- Holds a pocket flap, 1 to 3 mm thick, down on a flat support while it is sewn.
- It turns with a 9.5 mm stainless shaft. The support lies 25.1 mm below the shaft's axis.
- Open: 30° above level. Closed: 75° further down.
- When open, its edge must pass a sensor whose side is 31 mm from the axis, measured level.
- Along the shaft, from its driven end: a set screw at 5 mm, a bearing lug from 178.5 mm.
- Flaps are up to 160 mm long.
- Torque 0.3 N m. Cloth must not be marked; the part moves in the operator's view under bright lamps.
- Sixty a year.

The reach from the axis settles this part. At 34 mm the open edge lies 34 × cos 30° = 29.4 mm out, so it passes the sensor. Closed at 45° below level, its lower edge comes down 24.3 mm. That leaves 0.8 mm above the support, so even a 1 mm flap is pinched. A plate 2 mm longer would hit the sensor, and one 1 mm shorter would miss a 1 mm flap.

Closed, the edge lies 24 mm from the axis, measured level, so it presses down with about 0.3 / 0.024 = 12.5 N. A sheet of 1.2 mm carries that easily. It is laser-cut from 304 stainless, welded along the stainless shaft and blackened against glare.

It is 162 mm long and starts 12.5 mm from the driven end. The set screw stays free, and 4 mm remain to the lug. The outer corners are rounded to 3 mm so that they don't catch the cloth. Sharp from the laser, the long edge that presses on the flap would mark the cloth. Both its sides are therefore rounded to 0.3 mm before the plate is blackened, and the rounding runs on round the corners and along the two ends. That lifts the pressing edge by 0.1 mm, which the 0.8 mm above the support includes, so a 1 mm flap is still pinched.

The model, in build123d:

```python
"""Flap plate. The shaft's axis is z, with its driven end at z = -308.5; x runs from the axis to the pressing edge."""

from build123d import *

X = Vector(1, 0, 0)
Y = Vector(0, 1, 0)
T1 = 1.21
FLAP_X = (-296, -134)
FLAP_REACH = 34
FLAP_SHAFT_D = 9.525
FLAP_EDGE_R = 0.3  # sharp from the laser, the pressing edge would mark the cloth


def outline(corners):
    """A flat shape through corners (u, v), or (u, v, radius) where the corner is rounded."""
    with BuildSketch() as shape:
        turn = sum(a[0] * b[1] - b[0] * a[1] for a, b in zip(corners, corners[1:] + corners[:1]))
        Polygon(*[c[:2] for c in (corners if turn > 0 else corners[::-1])], align=None)
        for u, v, radius in (c for c in corners if len(c) > 2):
            fillet(shape.vertices().sort_by_distance((u, v, 0))[0], radius)
    return shape.sketch


def prism(shape, way, start, end, mode=Mode.ADD):
    """Extrudes a sketch or a list of corners along X (drawn in y, z), Y (drawn in x, z) or Z (drawn in x, y)."""
    plane = Plane.YZ.offset(start) if way == X else Plane.XZ.offset(-start) if way == Y else Plane.XY.offset(start)
    extrude(plane * (outline(shape) if isinstance(shape, list) else shape), amount=end - start, dir=way, mode=mode)


with BuildPart() as plate:
    prism([(FLAP_SHAFT_D / 2, FLAP_X[0]), (FLAP_REACH, FLAP_X[0], 3), (FLAP_REACH, FLAP_X[1], 3), (FLAP_SHAFT_D / 2, FLAP_X[1])], Y, -T1 / 2, T1 / 2)
    fillet(plate.edges().filter_by(Axis.Z).group_by(Axis.X)[-1], FLAP_EDGE_R)  # runs on round the corners and along the ends

result = plate.part
```
